We need the replaceable gripping plates for a bench vise: two per vise, so 10,000 a year. Each sits in a milled step on an iron jaw 122 mm wide.

Take the step's ledge as the datum for height. The back of the step rises 15 mm above the ledge and lies 9 mm behind the plane where the two plates meet. Two M5 × 12 cap screws, heads 8.5 mm across and 5 mm high, enter from the gripping side. Their tapped holes are 70 mm apart, 6.5 mm above the ledge, and the screws should reach 9 mm into the jaw.

The plates clamp steel, often rough or rusty, with up to 9 kN, and must stop it slipping in any direction. No screw head may touch the work. Users file and saw close to the top edge.

Gripping rough steel calls for hard teeth, so the plate is 42CrMo4, hardened after all cutting is done. It is sawn from flat bar, 125 × 19 × 9 mm, and overhangs the jaw by 1.5 mm at each end.

Two crossing rows of 90° grooves, 1 mm deep and 5 mm apart along the jaw, run at 45° to the edge. They leave diamond teeth with flat crests that resist slip along and across the jaw. A groove along each side closes the field, with a solid 2.5 mm land outside it; only the lower land narrows, to 1.75 mm, at the two counterbores. Filing and sawing near the edge then meet solid steel and not broken teeth.

The screw holes are 5.5 mm, counterbored 9.5 mm wide and 6 mm deep. The 5 mm heads lie 1 mm under the face, level with the groove bottoms. The 3 mm left under each head lets a 12 mm screw reach 9 mm into the jaw. A 0.5 mm radius in the counterbore's corner eases it for hardening.

The model, in CadQuery:

```python
"""Jaw plate. The origin is the middle of the gripping face, with +Y up; the jaw's ledge is at y = -9.5."""

import cadquery as cq

PLATE_L, PLATE_H, PLATE_T = 125, 19, 9
TOOTH_PITCH, TOOTH_DEPTH, TOOTH_FIELD, TOOTH_COUNT = 5, 1, 12, 28
SCREW_SPAN = 70
SCREW_DROP = 3
SCREW_HOLE = 5.5
SCREW_BORE = 9.5
SCREW_SINK = 6
SINK_R = 0.5
SCREW_X = (-SCREW_SPAN / 2, SCREW_SPAN / 2)


def groove(start, end):
    """A 90 degree serration between two points of the face z = 0."""
    start, end = cq.Vector(*start, 0), cq.Vector(*end, 0)
    way = end - start
    return (
        cq.Workplane(cq.Plane(origin=start, xDir=cq.Vector(-way.y, way.x, 0), normal=way))
        .polyline([(0, -TOOTH_DEPTH), (2 * TOOTH_DEPTH, TOOTH_DEPTH), (-2 * TOOTH_DEPTH, TOOTH_DEPTH)])
        .close()
        .extrude(way.Length)
    )


edge = TOOTH_FIELD / 2
plate = cq.Workplane("XY").rect(PLATE_L, PLATE_H).extrude(-PLATE_T)
for y in (-edge, edge):
    plate = plate.cut(groove((-PLATE_L, y), (PLATE_L, y)))
for lean in (edge, -edge):  # two slanted rows make the diamond teeth
    tooth_gap = groove((-lean, -edge), (lean, edge)).val()
    row = (
        cq.Workplane("XY")
        .rarray(TOOTH_PITCH, 1, TOOTH_COUNT, 1)
        .eachpoint(lambda loc: tooth_gap.moved(loc))
    )
    plate = plate.cut(row)

plate = (
    plate.pushPoints([(x, -SCREW_DROP) for x in SCREW_X])
    .cboreHole(SCREW_HOLE, SCREW_BORE, SCREW_SINK)
)
plate = (
    plate.edges("%CIRCLE")
    .filter(lambda e: abs(e.Center().z + SCREW_SINK) < 0.01 and abs(e.radius() - SCREW_BORE / 2) < 0.01)
    .fillet(SINK_R)
)

result = plate
```
